- Outer casing and water intake of a small jet that people will grab. Sun, salt water, knocks.
- Stations in mm aft of the float's end:
  - aluminium bracket, 151 mm across, to 15; eight tapped M4 holes round its rim at 10.5, 20 degrees either side of each quadrant
  - motor inside, 74 mm across at most, to 124; its nose, 34 mm across from 140, goes on to 164
  - pump duct: bell mouth 127 mm across at 165 to 168, tube 96 mm across to 227; six posts with M3 inserts, which take the outlet ring's screws, end at 222.5
  - outlet ring, 129 mm across, seats at 225.5 with six M3 screws on a 108 mm circle
  - blade tips, 87 mm across, from 177
- It passes 18.5 litres a second, and the water should sweep the motor.
- Guarding to ISO 13857 for children.
- A reflective band 17 mm wide goes round the forward end.
- 2,000 a year.

Children's fingers set the slot: at most 5 mm wide, ending 28 mm from the blade tips, where the standard asks 20. To pass the flow there are 32 of them, each about 106 mm long with a 4 mm crosspiece halfway. That gives some 14,200 mm² and 1.3 m/s, slow enough not to pin a hand. They start at 57, well ahead of the pump, so the water runs along the motor.

The material is ASA, which keeps its colour and toughness in the sun, and so many slots make it a moulding. They are grouped in four panels of eight, parallel within each panel, so four slides can form them and meet along the ribs between. The body tapers from 152 to 129 mm, which lets the core out forward.

The wall is 2.7 mm, but 4 mm at the slots, where the bars must bear a gripping hand. A bar is about 4 mm square, and if it ran free for the whole 106 mm, 50 N from a thumb or a knock at its middle would bend it 6 mm and bring it to some 60 MPa, where ASA yields at about 45. So each panel has a crosspiece 4 mm wide and as thick as the wall, halfway along its slots. That leaves spans of 51 mm, which the same 50 N brings to 30 MPa with their ends held fast, and to some 35 as the crosspiece gives a little. The collar's screws are countersunk just below its 158 mm surface, so the band lies flat over them.

CAD program (CadQuery, mm):

```python
"""Jet housing. full: extra material on the slotted wall's outside and round each slot; none here."""

import math
import cadquery as cq

SIDES = (-1, 1)
HOUSING_S = 1.5
COLLAR_S = 22.5
CONE_S = 32.5
RING_S = 225.5
COLLAR_R = 79
CONE_R = 75.8
RING_R = 64.6
HOUSING_WALL, PANEL_WALL, FLANGE_T = 2.7, 4, 3  # the intake bars must bear a gripping hand
SLOTS, SLOT_W, SLOT_PITCH, SLOT_FROM, SLOT_TO = 8, 5, 9, 57, 163
CROSS_W = 4  # a crosspiece halfway along the slots props the bars
SLOT_L = (SLOT_TO - SLOT_FROM - CROSS_W) / 2  # on each side of the crosspiece
RIB_S, RIB_W, RIB_TIP, RIB_H = 38, 25, 7, 1.8
BRACKET_D = 151
RADIAL_S = 10.5
RIM_S = 15
RADIAL_SPREAD, COLLAR_PLAY, DUCT_PLAY = 20, 0.15, 0.35  # two screws to each intake panel; play on a side
DUCT_S = 165
THROAT_R = 45
DUCT_WALL = 3
RING_CIRCLE = 108
RING_SCREWS = 6
CLEARANCE = {3: 3.4, 4: 4.5}  # holes for screws
DRAFT = math.tan(math.radians(0.6))


def at_angle(r, degrees, z=0):
    return cq.Vector(r * math.cos(math.radians(degrees)), r * math.sin(math.radians(degrees)), z)


def radial(r, degrees, z):
    """A place on a cylinder, with z pointing outward."""
    return cq.Workplane(cq.Plane(at_angle(r, degrees, z), (0, 0, -1), at_angle(1, degrees)))


def revolved(*points):
    """A closed outline of (radius, z) points, revolved about z; a third number rounds that corner."""
    corners = [point[:2] for point in points]
    outline = cq.Sketch().polygon([*corners, corners[0]])
    for r, z, radius in (point for point in points if len(point) == 3):
        outline = outline.vertices(cq.selectors.NearestToPointSelector((r, z, 0))).fillet(radius).reset()
    return cq.Workplane("XZ").placeSketch(outline).revolve(360, (0, 0, 0), (0, 1, 0))


RADIAL_ANGLES = range(0, 360, 90)
HOUSING_ANGLES = [angle + side * RADIAL_SPREAD for angle in RADIAL_ANGLES for side in SIDES]


def cone_radius(s):
    return CONE_R + (RING_R - CONE_R) * (s - CONE_S) / (RING_S - CONE_S)


DUCT_SEAT_R = THROAT_R + DUCT_WALL + DUCT_PLAY  # the bores of housing and ring that centre the duct
POST_S = RING_S - FLANGE_T


def housing_room():
    """The inside of the jet housing, from its mouth through its flange"""
    bore, stop = BRACKET_D / 2 + COLLAR_PLAY, COLLAR_R - 4.5
    collar = [(bore + 0.7, HOUSING_S), (bore + DRAFT * (RIM_S - HOUSING_S - 0.5), HOUSING_S + 0.5), (bore, RIM_S), (stop, RIM_S), (stop - 0.1, COLLAR_S + 2)]
    cone = [(CONE_R - HOUSING_WALL, CONE_S), *[(cone_radius(s) - PANEL_WALL, s) for s in (SLOT_FROM - 5, DUCT_S + DUCT_WALL)],
            (cone_radius(POST_S) - HOUSING_WALL, POST_S, 1.2)]
    return (
        cq.Workplane("XY", origin=(0, 0, CONE_S))  # the wall is cored out behind each rib
        .polarArray(RING_R, 45, 360, 4)
        .rect(2 * RIB_W, RIB_W - 5)
        .extrude(POST_S - CONE_S, taper=2.3)
        .intersect(revolved((0, CONE_S), (CONE_R - HOUSING_WALL - 0.1, CONE_S), (cone_radius(POST_S) - HOUSING_WALL - 0.1, POST_S), (0, POST_S)))
        .cut(cq.Workplane("XY", origin=(0, 0, POST_S - 3)).circle(COLLAR_R).extrude(3))
        .union(revolved((0, HOUSING_S), *collar, *cone, (DUCT_SEAT_R, POST_S), (DUCT_SEAT_R, RING_S), (0, RING_S)))
    )


def housing_rib():
    sections = []
    for s, width, height in ((RIB_S - 2, RIB_W - 3, -0.3), (RIB_S + 1, RIB_W, RIB_H), (RING_S - 2, RIB_TIP, 0.2)):
        r = cone_radius(s)
        foot, top = math.degrees(width / 2 / r), math.degrees((width / 2 - 2.5) / r)
        corners = [at_angle(r + height, top, s), at_angle(r - 1, foot, s), at_angle(r - 1, -foot, s), at_angle(r + height, -top, s)]
        crown = cq.Edge.makeThreePointArc(corners[-1], at_angle(r + height, 0, s), corners[0])
        sections.append(cq.Wire.assembleEdges([crown, *(cq.Edge.makeLine(a, b) for a, b in zip(corners, corners[1:]))]))
    return cq.Workplane(obj=cq.Solid.makeLoft(sections, True))


SINK_D = 9.4
full = 0
drilled = True

rib, room = housing_rib(), housing_room()
housing = revolved((0, HOUSING_S), (0, RING_S), (RING_R + full, RING_S), (CONE_R + full, CONE_S), (COLLAR_R, COLLAR_S), (COLLAR_R, HOUSING_S + 1),
                   (COLLAR_R - 1, HOUSING_S)).cut(room)
for angle in RADIAL_ANGLES:
    housing = housing.union(rib.rotate((0, 0, 0), (0, 0, 1), angle + 45))
for angle in RADIAL_ANGLES:  # intake panels
    housing = (
        housing.copyWorkplane(radial(COLLAR_R, angle, (SLOT_FROM + SLOT_TO) / 2))
        .rarray(SLOT_L + CROSS_W, SLOT_PITCH, 2, SLOTS)
        .slot2D(SLOT_L - 2 * full, SLOT_W - 2 * full)
        .cutBlind(-28, taper=1)
    )
if drilled:
    for angle in HOUSING_ANGLES:
        housing = housing.copyWorkplane(radial(COLLAR_R, angle, RADIAL_S)).cskHole(CLEARANCE[4], SINK_D, 90, 6)
housing = (
    housing.copyWorkplane(cq.Workplane("XY", origin=(0, 0, RING_S)))
    .polarArray(RING_CIRCLE / 2, 0, 360, RING_SCREWS)
    .hole(CLEARANCE[3], FLANGE_T)
)

result = housing
```
